This part presses a PTFE seal round a valve stem, and is tightened again if the stem ever weeps. All heights are from the top face of the tube that holds the seal.

- Tube: tapped M14 × 1 down to −8.5, then a plain 13.0 mm bore.
- Seal stack: its top is a brass washer at −9.5, 12.8 mm outside and 10.2 mm bore.
- After first setting, at 3 N m, there must be 1 mm of further travel.
- Stem: 10 mm diameter, turning through the middle.
- Handle: underside at +5.0; it can be taken off for service.
- Upward push from the seal at 41 bar: about 220 N.
- It sits above the seal and is normally dry.
- 60,000 a year.

Since the part stays dry, it can be free-cutting brass C360, finished on the end of a hexagon bar in one chucking and parted off.

It reaches 10.5 mm below its hexagon. With the nose on the washer at −9.5, the head stands 1 mm above the tube, and that gap is the take-up: one turn of the M14 × 1 thread. The thread occupies the upper 6 mm, with a relief under the head. Below it a plain 12.8 mm nose enters the 13 mm bore by 1 mm and presses the washer squarely.

The head is 16 mm across flats and only 2.5 mm high, so its top lies 1.5 mm under the handle. That is enough for the handle to turn freely, but the handle has to come off to get a spanner on. The 10.2 mm bore clears the stem by 0.1 mm a side.

CAD program (OpenSCAD, mm):

```openscad
// Packing nut. z = 0 is the underside of its hexagon, 1 mm above the top face of the tube at first setting.

$fn = 96;
eps = 0.01;

HEX_CHAMFER = 30; // on a hexagon's corners, from the diameter of its face
LEAD = 0.6;
RELIEF = 1.5;
RELIEF_DEPTH = 0.7;
NECK_THREAD = 14;
EXT_BORE = 10.2;
GLAND_AF = 16;
GLAND_HEX = 2.5;
GLAND_FACE = 17.6;
GLAND_THREAD_L = 6;
GLAND_L = 10.5;
GLAND_NOSE = NECK_THREAD - 2 * LEAD;

// [r, z] up the outside of an M14 x 1 spigot, from its tip to just past the shoulder at z = 0.
function spigot(length) =
    let (r = NECK_THREAD / 2, root = r - RELIEF_DEPTH)
    [[r - LEAD, -length], [r, LEAD - length], [r, -RELIEF], [root, -RELIEF], [root, eps]];

// A hexagon on z = 0, its corners chamfered from the diameters of its bottom and top faces.
module hexagon(across, height, bottom, top) {
    outer = 0.6 * across;
    low = (outer - bottom / 2) * tan(HEX_CHAMFER);
    high = (outer - top / 2) * tan(HEX_CHAMFER);
    intersection() {
        cylinder(d = across / cos(30), h = height, $fn = 6);
        rotate_extrude()
            polygon([[0, 0], [bottom / 2, 0], [outer, low], [outer, height - high], [top / 2, height], [0, height]]);
    }
}

difference() {
    union() {
        rotate_extrude()
            polygon([[0, -GLAND_L], [GLAND_NOSE / 2, -GLAND_L], each spigot(GLAND_THREAD_L), [0, eps]]);
        hexagon(GLAND_AF, GLAND_HEX, GLAND_FACE, GLAND_FACE);
    }
    translate([0, 0, -GLAND_L - eps])
        cylinder(d = EXT_BORE, h = GLAND_L + GLAND_HEX + 2 * eps);
}
```
